Dust must stay out of the belt drive in an exoskeleton's hip, so the joint between the gear case's rim and its 2 mm cover needs a seal; left and right cases are mirror images, and 40 seals are needed a year. Measured from the hip axis, rearward and up, the rim is the outline round three circles, of radius 55 mm at (-5, 1), 46 mm at (96.6, 72.8) and 36 mm at (-24, 87), with a 2.5 mm wall and M3 threads at (-54, -13.1), (-12.1, -49.5), (46.6, -22.7), (37.6, 116.9), (-46.6, 109.6) and (-56, 39.7). From 80 mm rearward a load-bearing bracket stands on the bare rim, and its lip leaves 2.6 mm above the rim for cover and seal together.

The lip leaves 0.6 mm beside the 2 mm cover, so I take gasket paper that is 0.5 mm thick when fitted. It is laser-cut, which needs no die for 40 pieces.

The band is 3.5 mm wide. It covers the 2.5 mm wall with 1 mm over on the inside, so a small shift doesn't open the joint. Round each 3.4 mm screw hole it widens to a 5 mm radius, which leaves 3.3 mm of paper on the inner side.

The loop is open. It ends 79.7 mm behind the hip axis, 0.3 mm short of the bracket, which must stand metal on metal: paper under it would settle and loosen its screws. So the paper alone doesn't keep dust out: the cover ends there too, which leaves a 0.3 mm gap through the wall at each end of the band, and a 0.1 mm slot between cover and lip. I close them with a 3 mm bead of neutral-cure silicone sealant, which gives off no acid that would corrode the drive. It is laid once the cover is screwed down, along the lip's edge, round the slot's ends and down over both gaps, and is cut and renewed each time the cover comes off. The piece is flat and has no front or back, so turned over it fits the other hip.

CAD program (build123d, mm):

```python
"""Cover gasket."""

import math
from build123d import *

CLEAR = {2: 2.2, 3: 3.4, 4: 4.5, 5: 5.5, 6: 6.6}
POCKET_R = 8
GASKET = 0.5
COVER_END = 80
MOTOR_DISTANCE = 121
MOTOR_ANGLE = 37
HANG = (Align.CENTER, Align.CENTER, Align.MAX)
sin, cos, tan = (lambda a, f=f: f(math.radians(a)) for f in (math.sin, math.cos, math.tan))


def polar(r, angle, about=(0, 0)):
    return about[0] + r * cos(angle), about[1] + r * sin(angle)


def facing(at, normal):
    """The place of a hole's mouth or a screw's head, Z out of the work."""
    return Plane(at, z_dir=normal).location


def on(z, points, way=1):
    return [facing((*p, z), (0, 0, way)) for p in points]


def drill(mouths, d, depth):
    with Locations(*mouths):
        Cylinder(d / 2, depth, align=HANG, mode=Mode.SUBTRACT)


def tangent_angle(a, b):
    """Direction of the outward normal on the line that runs anticlockwise from circle a to circle b."""
    dx, dy = b[0] - a[0], b[1] - a[1]
    return math.degrees(math.atan2(dy, dx) - math.acos((a[2] - b[2]) / math.hypot(dx, dy)))


def hull(circles, grow=0):
    """The outline round circles (x, y, radius), listed anticlockwise."""
    edges = []
    for before, here, after in zip(circles[-1:] + circles[:-1], circles, circles[1:] + circles[:1]):
        start, end = tangent_angle(before, here), tangent_angle(here, after)
        edges.append(Edge.make_three_point_arc(*(polar(here[2] + grow, start + (end - start) % 360 * k / 2, here) for k in range(3))))
        edges.append(Edge.make_line(polar(here[2] + grow, end, here), polar(after[2] + grow, end, after)))
    return Face(Wire(edges))


def disc(x, y, r):
    return Face(Wire.make_circle(r, Plane((x, y, 0))))


def pocket(cutter_path, bosses, radius):
    """What a cutter of this radius clears when its centre stays within cutter_path and off the bosses."""
    room = max(cutter_path.cut(*(disc(x, y, r + radius) for x, y, r in bosses)).faces(), key=lambda f: f.area) if bosses else cutter_path
    return Face(room.outer_wire().offset_2d(radius))


def on_wall(a, b, along, inset):
    normal = tangent_angle(a, b)
    start, end = polar(a[2] - inset, normal, a), polar(b[2] - inset, normal, b)
    return tuple(u + (v - u) * along for u, v in zip(start, end))


MOTOR_AT = polar(MOTOR_DISTANCE, MOTOR_ANGLE)
CASE = HIP_END, MOTOR_END, FRONT_END = (-5, 1, 55), (*MOTOR_AT, 46), (-24, 87, 36)      # the three corners of a gear case
COVER_INSET = 4
COVER_SCREWS = [polar(HIP_END[2] - COVER_INSET, a, HIP_END) for a in (196, 262)] + [
    on_wall(HIP_END, MOTOR_END, 0.2, COVER_INSET), on_wall(MOTOR_END, FRONT_END, 0.5, COVER_INSET),
    polar(FRONT_END[2] - COVER_INSET, 135, FRONT_END), on_wall(FRONT_END, HIP_END, 0.55, COVER_INSET)]


def behind(x):
    return Pos(x + 100, 50) * Face.make_rect(200, 300)


bosses = [(*p, COVER_INSET + 1) for p in COVER_SCREWS]
with BuildPart() as gasket:
    with BuildSketch():
        add(hull(CASE))
        add([pocket(hull(CASE, -3.5 - POCKET_R), bosses, POCKET_R), behind(COVER_END - 0.3)], mode=Mode.SUBTRACT)  # a bead of sealant closes the gaps at the open ends
    extrude(amount=GASKET / 2, both=True)
    drill(on(GASKET / 2, COVER_SCREWS), CLEAR[3], GASKET)

result = gasket.part
```
